An alternator's round barrel has to stand on flat foot plates, one along each side. Design the upright piece that joins barrel and plate.

Measured from the barrel's axis: the barrel's radius is 403. The plate's top lies 360 below the axis and reaches from 200 to 530 out to the side. A rubber mount is bolted up to the plate at 470 out. Two of your pieces stand on each plate, each with its middle plane 60 mm along the axis from a mount's M16 bolt, whose head needs a spanner.

One mount carries up to 9 kN at rest. Allow twice that on a rough road. Barrel and plate are both weldable steel. 600 a year.

The load comes up at 470 and the barrel's side is at 403, so the lever is only 67 mm. What matters is a long weld on the curved side. I cut a flat S235 plate by laser, with an arc of radius 403 that lies against the barrel for about 330 mm.

The piece reaches from the foot plate to 80 below the axis, so it is 280 high beside the barrel. At 18 kN the bending stress there is 18,000 × 67 / (15 × 280² / 6) = 6 MPa. But the bolt also stands 60 mm beside the piece's middle plane, so the foot plate can bend the piece sideways. At worst that gives 18,000 × 60 / (305 × 15² / 6) = 94 MPa along the lower edge, and S235 yields at 235. The 15 mm thickness is there for this.

The lower edge runs from 210 to 515, which leaves 10 and 15 mm of foot plate for the welds round its ends. The outer edge slopes in from a 30 mm upright toe. The nearest face is 52 mm from the bolt's centre, enough for a spanner.

The part in CadQuery (millimetres):

```python
"""Foot gusset."""

import cadquery as cq

DECK = 480  # top of the skid
CRANK_Z = 950
MOUNT_H = 90
FOOT_Z = DECK + MOUNT_H - CRANK_Z
BARREL_OD = 806
ALTERNATOR_FOOT_Y = (200, 530)
ALTERNATOR_FOOT_T = 20
GUSSET_T = 15

(y0, y1), sole = ALTERNATOR_FOOT_Y, FOOT_Z + ALTERNATOR_FOOT_T
barrel = cq.Workplane("YZ").circle(BARREL_OD / 2).extrude(GUSSET_T, both=True)
gusset = (
    cq.Workplane("YZ")
    .polyline([(y0 + 10, sole), (y1 - 15, sole), (y1 - 15, sole + 30), (BARREL_OD / 2 + 10, -80), (y0 + 10, -80)])
    .close()
    .extrude(GUSSET_T / 2, both=True)
    .cut(barrel)
)

result = gusset
```
